At the rear of an eight-pole stator, six taut 0.7 mm wires cross from coil to coil, two phases among each other, and four supply cores come in from above. This part insulates the pole ends for winding and keeps the crossing wires apart and off the aluminium bell.

Taking heights from the stack's end face and radii from the axis: poles are 5 mm wide with shoe backs at 19.4 mm and slot floors at 25.2 mm; slot liners 0.25 mm thick stand 1.5 mm proud; each coil lays its 21 turns in seven lanes at 0.75 mm pitch, in four layers, save that the outermost lane takes only the start lead. The bell's octagonal recess is 26.4 mm to its flats and 10 mm deep, round a bearing hub whose radius grows from 18.1 mm at the stack to 18.45 mm at the floor, with an 8 mm wide notch through its top wall, out to 28.2 mm. A rubber grommet presses down over the notch as far as 3 mm from the stack. The winding reaches 120 °C; 50,000 are needed yearly.

The crossovers decide this shape. In each corner of the outer wall stands a rib, 1.2 mm wide, that steps down outward. One wire lies on a tread 7.3 mm up against a riser at 24.6 mm radius, the next on a tread 6.2 mm up against one at 25.9 mm. That leaves about 1 mm between two 0.7 mm wires.

The wall outside them is 8.5 mm high. The upper wire tops out at 8 mm, so on the guides plastic stands between the wires and the bell's side wall.

At the top the wall drops to 5.4 mm over a width of 7.2 mm to let the cores in. A bridge of the same width fills the front of the bell's notch and gives the grommet something to press on.

For winding, each pole gets a rounded saddle of 2.75 mm radius, between wall and guard 5.3 mm apart. Tongues 6 mm long hold the part in the slots. It is moulded in PA6-GF30, which carries wire tension at 120 °C, with 0.5° draft on walls, ribs and tongues.

The part in CadQuery (millimetres):

```python
"""Lead insulator. The rear insulator: a high wall with guides for the crossovers, a gap for the cores, and a bridge in the bell's notch."""

import math
import cadquery as cq

FRAME = 56.4  # NEMA 23
HALF = FRAME / 2
CORE_DRAFT = 2
RECESS_R = 2
LEAD_NOTCH_W = 8  # width of the notch in the bell's top wall
POLES = 8
POLE_STEP = 360 / POLES
POLE_W = 5
SHOE_A = 19.4  # centre to the back of a pole shoe
YOKE_A = 25.2  # centre to the floor of a slot
SLOT_R = 0.5
LINER_T = 0.25
LINER_LAP = 1.5  # it stands out of the stack at both ends, and into the insulators
LINER_PLAY = 0.15  # to the insulators' feet and tongues
INSULATOR_WALL = 1
INSULATOR_H = 5.4
INSULATOR_DRAFT = 0.5
INSULATOR_EDGE = 0.3  # lead-in of feet and tongues
FOOT_H = LINER_LAP + 0.3  # clears the liners on a stack that is a sheet short
WALL_A = YOKE_A - LINER_T  # the coil lies between the insulator's wall and guard
GUARD_A = SHOE_A + LINER_T
SADDLE_W = POLE_W + 2 * LINER_T  # it covers the liners' ends
SADDLE_H = 1.25  # it is half round, about this height
GUARD_W = 12.6
TONGUE_L = 6
TONGUE_W = 5.5
TONGUE_T = 1.1
LEAD_WALL_H = 8.5  # the rear insulator's wall stands between the crossovers and the bell
GUIDE_W = 1.2  # a stepped rib in each corner of that wall carries two crossovers apart
GUIDE_R = 23.7
GUIDE_STEPS = [(24.6, 7.3), (25.9, 6.2)]  # radius of the riser and height of the tread: upper, lower
BRIDGE_W = LEAD_NOTCH_W - 0.8  # fills the front of the rear bell's notch, under the grommet


def tan(degrees):
    return math.tan(math.radians(degrees))


def polar(radius, degrees):
    return radius * math.cos(math.radians(degrees)), radius * math.sin(math.radians(degrees))


def turned(point, degrees):
    """A point of the x-y plane, turned about the shaft."""
    c, s = polar(1, degrees)
    return point[0] * c - point[1] * s, point[0] * s + point[1] * c


def level(z):
    return cq.Workplane("XY", origin=(0, 0, z))


def about_shaft(body, degrees):
    return body.rotate((0, 0, 0), (0, 0, 1), degrees)


def octagon(to_flats, corner_r, z):
    across = 2 * (to_flats - corner_r) / polar(1, POLE_STEP / 2)[0]
    return level(z).transformed(rotate=(0, 0, POLE_STEP / 2)).polygon(POLES, across).offset2D(corner_r)


def saddle(start, length, inset=0):
    radius = SADDLE_W / 2 - inset
    half_w = math.sqrt(radius**2 - (FOOT_H - SADDLE_H) ** 2)
    return (
        cq.Workplane("YZ", origin=(start, 0, 0))
        .moveTo(half_w, FOOT_H)
        .threePointArc((0, SADDLE_H + radius), (-half_w, FOOT_H))
        .close()
        .extrude(length)
    )


def tongue_outline(z, inset=0):
    """An angle in the corner of the slot, rounded at its apex."""
    back = WALL_A - LINER_PLAY
    edge = back * tan(POLE_STEP / 2) - TONGUE_W / 2 + inset
    front = back - TONGUE_T + inset
    back -= inset
    bend = (back - (SLOT_R - inset)) * tan(POLE_STEP / 2)  # where the rounding begins
    return (
        level(z)
        .moveTo(back, edge)
        .lineTo(back, bend)
        .tangentArcPoint(turned((back, -bend), POLE_STEP), relative=False)
        .lineTo(*turned((back, -edge), POLE_STEP))
        .lineTo(*turned((front, -edge), POLE_STEP))
        .lineTo(front, front * tan(POLE_STEP / 2))
        .lineTo(front, edge)
        .close()
    )


def insulator_tongue():
    draft = tan(INSULATOR_DRAFT)
    sections = [
        tongue_outline(FOOT_H),
        tongue_outline(INSULATOR_EDGE - TONGUE_L, (FOOT_H + TONGUE_L - INSULATOR_EDGE) * draft),
        tongue_outline(-TONGUE_L, (FOOT_H + TONGUE_L) * draft + INSULATOR_EDGE),
    ]
    tongue = cq.Workplane(obj=cq.Solid.makeLoft([section.val() for section in sections], True))
    pad = tongue_outline(FOOT_H).extrude(INSULATOR_WALL)  # the pad that it hangs from
    return tongue.union(pad).union(pad.translate((*polar(INSULATOR_WALL / 2, POLE_STEP / 2), 0)))


def insulator_pole():
    """What an insulator has for a pole on +x: a foot between the liners' ends, a saddle over them and a guard."""
    inner, outer, foot_w = GUARD_A - INSULATOR_WALL, WALL_A + INSULATOR_WALL, POLE_W - 2 * LINER_PLAY
    middle = cq.Workplane("XY", origin=((inner + outer) / 2, 0, 0))
    foot = (
        middle.box(outer - inner, foot_w, FOOT_H, centered=(True, True, False))
        .edges("|X and <Z")
        .chamfer(INSULATOR_EDGE)
    )
    pocket = cq.Workplane("XY", origin=((inner + outer) / 2, 0, 0)).box(
        WALL_A - GUARD_A, foot_w - 2 * INSULATOR_WALL, FOOT_H, centered=(True, True, False)
    )
    guard = (
        level(FOOT_H)
        .center(inner + INSULATOR_WALL / 2, 0)
        .rect(INSULATOR_WALL, GUARD_W)
        .extrude(INSULATOR_H - FOOT_H, taper=INSULATOR_DRAFT)
    )
    return (
        foot.cut(pocket)
        .union(saddle(inner + INSULATOR_WALL / 2, outer - inner - INSULATOR_WALL))
        .union(guard)
    )


def insulator_form(wall_h):
    """z = 0 lies on the stack: eight poles in a wall round the coil ends."""
    height = wall_h - FOOT_H
    spread = height * tan(INSULATOR_DRAFT)
    insulator = octagon(WALL_A + INSULATOR_WALL, RECESS_R, FOOT_H).extrude(height, taper=INSULATOR_DRAFT)
    room = cq.Solid.makeLoft(
        [octagon(WALL_A, SLOT_R, FOOT_H).val(), octagon(WALL_A + spread, SLOT_R + spread, wall_h).val()], True
    )
    insulator = insulator.cut(cq.Workplane(obj=room))
    pole, tongue = insulator_pole(), insulator_tongue()
    for k in range(POLES):
        insulator = insulator.union(about_shaft(pole, k * POLE_STEP)).union(about_shaft(tongue, k * POLE_STEP))
    # what is cored out of the saddles, from inside their feet
    hollow = saddle(GUARD_A, WALL_A - GUARD_A, INSULATOR_WALL + LINER_T + LINER_PLAY)
    for k in range(POLES):
        insulator = insulator.cut(about_shaft(hollow, k * POLE_STEP))
    return insulator


def wire_guide():
    """A rib on +x that steps down toward the wall; a taut crossover lies on each tread, against its riser."""
    ends = [*(radius for radius, _ in GUIDE_STEPS), (WALL_A + INSULATOR_WALL / 2) / polar(1, POLE_STEP / 2)[0]]
    heights = [LEAD_WALL_H, *(height for _, height in GUIDE_STEPS)]
    steps = [
        level(FOOT_H)
        .center((GUIDE_R + end) / 2, 0)
        .rect(end - GUIDE_R, GUIDE_W)
        .extrude(height - FOOT_H, taper=INSULATOR_DRAFT)
        for end, height in zip(ends, heights)
    ]
    return steps[0].union(steps[1]).union(steps[2])


outer = WALL_A + INSULATOR_WALL
insulator = insulator_form(LEAD_WALL_H)
guide = wire_guide()
for k in range(POLES):
    insulator = insulator.union(about_shaft(guide, (k + 0.5) * POLE_STEP))

gap = (
    level(INSULATOR_H)
    .center(0, outer)
    .rect(BRIDGE_W, 3 * INSULATOR_WALL)
    .extrude(LEAD_WALL_H - INSULATOR_H, taper=-CORE_DRAFT)
)
insulator = insulator.cut(gap)

bridge_l = HALF - outer + INSULATOR_WALL / 2
bridge = (
    level(FOOT_H)
    .center(0, HALF - bridge_l / 2)
    .rect(BRIDGE_W, bridge_l)
    .extrude(INSULATOR_H - FOOT_H, taper=INSULATOR_DRAFT)
)
clearance = (  # the foot ends short under the bridge
    level(FOOT_H)
    .center(0, HALF - bridge_l / 2)
    .rect(BRIDGE_W, bridge_l)
    .extrude(-FOOT_H, taper=INSULATOR_DRAFT)
)
insulator = insulator.union(bridge).cut(clearance)

pocket_l = HALF - outer - INSULATOR_WALL
pocket = (
    level(INSULATOR_H)
    .center(0, outer + pocket_l / 2)
    .rect(BRIDGE_W - 2 * INSULATOR_WALL, pocket_l)
    .extrude(FOOT_H - INSULATOR_H, taper=INSULATOR_DRAFT)
)
insulator = insulator.cut(pocket)

result = insulator
```
